The right pedal of an exercise bike turns on this spindle. Distances run outward from the crank's outer face.

The crank has a 1/2 inch x 20 right-hand thread through an eye 30 mm thick. Users must be able to change pedals with an ordinary spanner. The plastic pedal has a tapered bore, 13.3 mm across at 8.5 mm and 10.3 mm at 96 mm, where its barrel ends. It must spin freely and stay on. The hollow beyond the barrel is free up to 106 mm.

Worst load: a 100 kg person stands on the pedal, 981 N at 61 mm out. Dry rooms; 20,000 a year.

The worst place is the thread's root at the crank face: 981 N x 61 mm is 60 N m, and on an 11.1 mm core that is about 440 MPa. Mild steel would yield. I use 23MnB4, a bolt steel that can be hardened to class 8.8, with a yield of 640 MPa. It heads cold, which suits a long stepped pin at this volume; thread and groove are rolled, and the piece is blackened.

The threaded end is 14 mm long. Next to it, a hexagon 19 mm across flats and 8 mm thick seats on the crank and takes the spanner.

The journal tapers from 13 to 10 mm, following the pedal's bore with 0.3 mm of play on the diameter. It is thickest where the bending is greatest. Just past the barrel's end, an 8 mm groove takes an E-clip, which keeps the pedal on. The spindle ends at 101 mm.

CAD program (FreeCAD, mm):

```python
"""Right spindle."""

from math import cos, radians, sin
import FreeCAD as App
import Part
from FreeCAD import Vector

PEDAL_THREAD = 12.7
PEDAL_BORE = [(6.65, 8.5), (5.15, 96)]


def turned(profile):
    """A solid of revolution about z, from corners (r, z)."""
    points = [Vector(r, 0, z) for r, z in profile]
    face = Part.Face(Part.makePolygon(points + points[:1]))
    return face.revolve(Vector(0, 0, 0), Vector(0, 0, 1), 360)


def ring(bore, d, start, end):
    base = Vector(0, 0, start)
    return Part.makeCylinder(d / 2, end - start, base).cut(Part.makeCylinder(bore / 2, end - start, base))


SPINDLE = [(0, -14), (PEDAL_THREAD / 2 - 1, -14), (PEDAL_THREAD / 2, -13), (PEDAL_THREAD / 2, 0), (11, 0), (11, 8), (PEDAL_BORE[0][0] - 0.15, 8), (PEDAL_BORE[1][0] - 0.15, PEDAL_BORE[1][1]), (5, 101), (0, 101)]
SPINDLE_GROOVE, SPINDLE_FLATS = (8, PEDAL_BORE[1][1] + 0.3, PEDAL_BORE[1][1] + 1.35), 19

corner = SPINDLE_FLATS / cos(radians(30)) / 2
hexagon = [Vector(corner * cos(radians(a)), corner * sin(radians(a)), -120) for a in range(0, 360, 60)]
flats = Part.Face(Part.makePolygon(hexagon + hexagon[:1])).extrude(Vector(0, 0, 240))

spindle = (
    turned(SPINDLE)
    .common(flats)
    .cut(ring(SPINDLE_GROOVE[0], 14, *SPINDLE_GROOVE[1:]))
)

result = spindle
Part.show(result)
```
